In a robot vacuum's dust bin, air and dirt rise through a chimney. When the fan stops, dirt must not fall back out. This part closes the chimney's mouth.

Datum: the centre of the mouth, y to the rear, z = 0 at the rim.

1. The mouth is a slot 44.9 x 5.4 mm; the flat rim round it measures 47.7 x 8.2 mm.
2. Two pegs of 3.3 mm diameter stand at x = ±33, y = -0.75. They rise 3 mm.
3. The air arrives at 7 m/s and must open the part by itself, toward the rear. It shuts by itself.
4. The bin's cover is 7.8 mm above the rim.
5. Dust, hair and grit pass all the time.
6. 200,000 a year.

The draught is weak: about 30 Pa on 240 mm², or 7 mN. A separate hinge would add friction and catch hair, so the part is its own hinge, die-cut from 0.5 mm silicone sheet.

The leaf is 47 x 9.5 mm and laps the mouth on all sides. At each end a strap 3 mm wide and 5 mm long joins it to an ear, and opening twists the two straps. They lie at y = -4, so the air pushes on a lever of 4 mm: 0.028 N·mm. The leaf's weight, about 2.5 mN at 3.2 mm, resists with 0.008 N·mm and later shuts it. The straps take much of the rest, so the opening angle needs a test.

At 55° the rear edge stands 6.8 mm up, clear of the cover.

Holes of 3 mm stretch over the 3.3 mm pegs and hold without glue.

The part in CadQuery (millimetres):

```python
"""Flap, built at its place in the robot: the mouth's centre is at x = 0, y = -30 and its rim at z = 49."""

import cadquery as cq

INLET_AT = (0, -30)
CHIMNEY_TOP = 49
FLAP_T = 0.5
FLAP_W = 75
FLAP_L = 9.5
FLAP_HINGE, STRAP_X, STRAP_W, STRAP_L, FLAP_PEG_D = -4, 26, 3, 5, 3  # from the slot's centre
FLAP_Y = FLAP_HINGE - STRAP_W / 2 + FLAP_L / 2
FLAP_PEGS = [(x, FLAP_Y) for x in (-33, 33)]

plane = cq.Plane(origin=(INLET_AT[0], INLET_AT[1] + FLAP_Y, CHIMNEY_TOP))

# The gaps between the leaf and its ears leave a strap at each end
gaps = (
    cq.Workplane(plane)
    .pushPoints([(-STRAP_X, STRAP_W), (STRAP_X, STRAP_W)])
    .rect(STRAP_L, FLAP_L)
    .extrude(FLAP_T)
    .edges("|Z and <Y")
    .fillet(1)
)

# Lies on the chimney. The draught lifts it by twisting its two straps; its weight shuts it, so that no dirt runs back
result = (
    cq.Workplane(plane)
    .rect(FLAP_W, FLAP_L)
    .extrude(FLAP_T)
    .edges("|Z")
    .fillet(3)
    .cut(gaps)
    .faces(">Z")
    .workplane(origin=(*INLET_AT, CHIMNEY_TOP))
    .pushPoints(FLAP_PEGS)
    .hole(FLAP_PEG_D)
)
```
